This gear turns a robot's forearm. It sits on a planetary gearhead whose mounting face is our datum, with distances measured forward. The gearhead's fixed pilot, 52 mm across, stands 5 mm proud of that face.

The gearhead's shaft is 16 mm across and 36 mm long, with a key 5 mm wide, 2 mm proud, from 9 to 34 mm. The driven wheel has 62 teeth of module 2, 20° pressure angle, each thinned 0.04 mm. It lies at 76 to 90 mm, 84 mm off our axis, and we need 62 to 22. A bearing of 25 × 37 × 7 stands ready to support the far end, from 94 to 101 mm; its outer ring slides into its seat.

Two more wheels turn alongside, at 22 to 36 and 50 to 64 mm. Their rims come within 20 mm of our axis.

Peak torque is 62 N m, reversing, in grease. At assembly the driven wheel slides into mesh from the bearing end. We need 300 a year.

The teeth start 39 mm beyond the end of the gearhead's shaft, so the part is a long sleeve with the gear near its far end and a bearing seat behind the teeth.

The 32 mm hub follows from the two passing wheels: it leaves 4 mm to their rims and still has 5.8 mm over the keyway for an M5 set screw. A 6 mm long screw, tightened on the key, ends flush with the hub.

Twenty-two teeth of module 2 give a 48 mm tip. They run from 75 to 91 mm, 1 mm past the wheel at each end. At peak they carry 62 / 0.022 = 2,800 N, or some 300 MPa at the root, so the steel is case-hardened 16MnCr5. A 1.5 mm chamfer at the bearing end leads the wheel in.

The bearing seat is 0.01 mm oversize for a light press. The keyway runs the full length because a broach must pass through. Bore and seat are ground after hardening.

CAD program (CadQuery, mm):

```python
"""Outer pinion. The gearhead's mounting face lies at z = 30, and z runs forward."""

import math
import cadquery as cq

EDGE = 0.5  # chamfer on turned corners
SLIP = 0.04  # the keyway is this much wider than its key
TIGHT = 0.02  # the bearing seat is half this much over the ring's bore

GEARHEAD_SHAFT = 16
GEARHEAD_KEY = (5, 2)
WRIST_PINION = (2, 22, 0.04)  # module, teeth, backlash: what each tooth is thinned by
PRESSURE_ANGLE, TOOTH_LEAD = 20, 1.5  # the wrist's spur teeth are chamfered at the end that enters the mesh
GEAR_FACE = 124
GEAR_WALL = (30, 44)
GEAR_PLANES = (106, 80, 52)
GEAR_WIDTH = 14
PINION_BEARING = (25, 37, 7)
PINION_HUB, PINION_START, PINION_SCREW = 32, GEAR_WALL[0] + 7, 46
SET_SCREW = 5


def flank(module, teeth, backlash, rise):
    """(along, across) of the point on a tooth gap's involute flank that lies rise over the pitch circle."""
    pitch, angle = module * teeth / 2, math.radians(PRESSURE_ANGLE)
    roll = math.acos(min(1, pitch * math.cos(angle) / (pitch + rise)))
    half = (math.pi * module + backlash) / (4 * pitch) - (math.tan(angle) - angle) + (math.tan(roll) - roll)
    return (pitch + rise) * math.cos(half) - pitch, (pitch + rise) * math.sin(half)


def tooth_gap(module, teeth, backlash, root, tip, z0, z1):
    """One gap from z0 to z1, with its pitch point on the z axis and its mouth toward +x."""
    low, middle, high = [flank(module, teeth, backlash, rise) for rise in (-root, -0.2 * module, tip + 0.4)]
    return (
        cq.Workplane("XY", origin=(0, 0, z0))
        .moveTo(*low)
        .threePointArc(middle, high)
        .lineTo(high[0], -high[1])
        .threePointArc((middle[0], -middle[1]), (low[0], -low[1]))
        .close()
        .extrude(z1 - z0)
    )


def keyway(bore, key):
    """Width and reach from the axis of a hub's keyway, for a key (width, height over the shaft)."""
    return key[0] + SLIP, bore / 2 + key[1] + 0.2


def tooth_gaps(gear, root, tip, z0, z1):
    module, teeth, backlash = gear
    gap = tooth_gap(module, teeth, 2 * backlash, root * module, tip * module, z0, z1).val()
    return (
        cq.Workplane("XY")
        .polarArray(module * teeth / 2, 180 / teeth, 360, teeth)
        .eachpoint(lambda place: gap.moved(place), useLocalCoordinates=True)
    )


module, teeth, _ = WRIST_PINION
z0, z1 = GEAR_PLANES[0] - 1, GEAR_PLANES[0] + GEAR_WIDTH + 1
end = GEAR_FACE + PINION_BEARING[2]
tip_r = module * (teeth + 2) / 2
hub_r, bore_r = PINION_HUB / 2, GEARHEAD_SHAFT / 2
shoulder_r, seat_r = (PINION_BEARING[0] + 4) / 2, (PINION_BEARING[0] + TIGHT / 2) / 2

# turned blank, as (radius, z)
blank = (
    cq.Workplane("XZ")
    .polyline([
        (hub_r, PINION_START),
        (hub_r, z0),
        (tip_r, z0),
        (tip_r, z1 - TOOTH_LEAD),
        (tip_r - TOOTH_LEAD, z1),
        (shoulder_r, z1),
        (shoulder_r, GEAR_FACE),
        (seat_r, GEAR_FACE),
        (seat_r, end),
        (bore_r + EDGE, end),
        (bore_r, end - EDGE),
        (bore_r, PINION_START + EDGE),
        (bore_r + EDGE, PINION_START),
    ])
    .close()
    .revolve(360, (0, 0, 0), (0, 1, 0))
)

width, reach = keyway(GEARHEAD_SHAFT, GEARHEAD_KEY)
slot = (
    cq.Workplane("XY", origin=(0, 0, PINION_START))
    .center(reach / 2, 0)
    .rect(reach, width)
    .extrude(end - PINION_START)
)

# set screw, from the hub's outside into the keyway
set_screw = (
    cq.Workplane("YZ", origin=(0, 0, PINION_SCREW))
    .circle(SET_SCREW / 2)
    .extrude(hub_r + 0.3)
)

result = (
    blank
    .cut(tooth_gaps(WRIST_PINION, 1.25, 1, z0, z1))
    .cut(slot)
    .cut(set_screw)
)
```
